A padlock with a 6 mm shackle keeps an indoor switch off by tying a tab that turns with the handle to this fixed eye on the box's front wall. Measured from the handle's pivot and the wall's outer face, the tab is 22 mm wide and centred 44 mm to the left, with its top face 4.5 mm above the pivot and its vertical eye 17 mm out; it belongs to a plate that turns 0.9 to 4.9 mm off the wall, and it moves downward as the handle leaves off. A pull of 130 N on the handle, 185 mm from the pivot, can drag the shackle down with 130 × 185/44 = 550 N, and the handle's arm sweeps across 31 mm off the wall, from a step whose corners run round the pivot at a radius of 33 mm; 3,000 are needed a year.

The eye has to stand over the handle's tab and resist 550 N pulling it down. An angle of 3 mm S355 does this with one bend: laser cut, welded to the wall by its foot, then powder coated.

The foot points up, since below the eye the handle's plate turns less than 1 mm off the wall and would strike it. The eye's underside lies 3 mm above the tab.

The projecting leg is 22 mm wide and reaches 26 mm out, 5 mm short of the sweeping arm. Its near edge lies 33.8 mm from the pivot and clears the corners of the handle's step by 0.8 mm, so the leg can't grow wider on that side. Its 8 mm hole takes the 6 mm shackle and leaves 5 mm of steel toward the outer edge. The load acts 14 mm from the foot's face, so the bend sees 550 × 14/(22 × 3²/6) = 233 MPa. That is right at the yield of S235, hence S355. The outer corners are rounded to 7 mm.

The part in OpenSCAD (millimetres):

```openscad
// Padlock bracket, drawn lying on its foot: z points out of the box, y up.
// The origin is on the wall's outer face, 44 to the left of the handle's pivot and 9 above it.

$fn = 96;

LEVER = 3;
LOCK_W = 22;
LOCK_REACH = 26;
SHACKLE_D = 8;
LOCK_EYE = LOCK_REACH - 9;

FOOT = 17;
CORNER_R = 7;
CHAMFER = 4;
eps = 0.01;

function arc(c, r, from, to, steps = 24) =
    [for (i = [0 : steps]) let (a = from + (to - from) * i / steps) c + r * [cos(a), sin(a)]];

// Section of the bent sheet, foot along x and projecting leg along y; the inside radius is t.
module bent(t, foot, height) {
    c = [1.5 * t, 2 * t];
    polygon(concat(
        [[foot, 0]],
        arc(c, 2 * t, 270, 180),
        [[-t / 2, height], [t / 2, height]],
        arc(c, t, 180, 270),
        [[foot, t]]
    ));
}

// Waste outside a rounded outer corner of the projecting leg
module corner_round() {
    translate([LOCK_W / 2 - CORNER_R, 0, LOCK_REACH - CORNER_R])
        rotate([90, 0, 0])
            linear_extrude(LEVER + 2 * eps, center = true)
                difference() {
                    square(CORNER_R + eps);
                    circle(CORNER_R);
                }
}

// Waste outside a chamfered upper corner of the foot
module corner_chamfer() {
    translate([LOCK_W / 2, FOOT, -eps])
        linear_extrude(LEVER + 2 * eps)
            polygon([
                [eps, -CHAMFER - eps],
                [eps, eps],
                [-CHAMFER - eps, eps]
            ]);
}

difference() {
    rotate([90, 0, 90])
        linear_extrude(LOCK_W, center = true)
            bent(LEVER, FOOT, LOCK_REACH);

    for (side = [0, 1])
        mirror([side, 0, 0]) {
            corner_round();
            corner_chamfer();
        }

    translate([0, 0, LOCK_EYE])
        rotate([90, 0, 0])
            cylinder(d = SHACKLE_D, h = LEVER + 2 * eps, center = true);
}
```
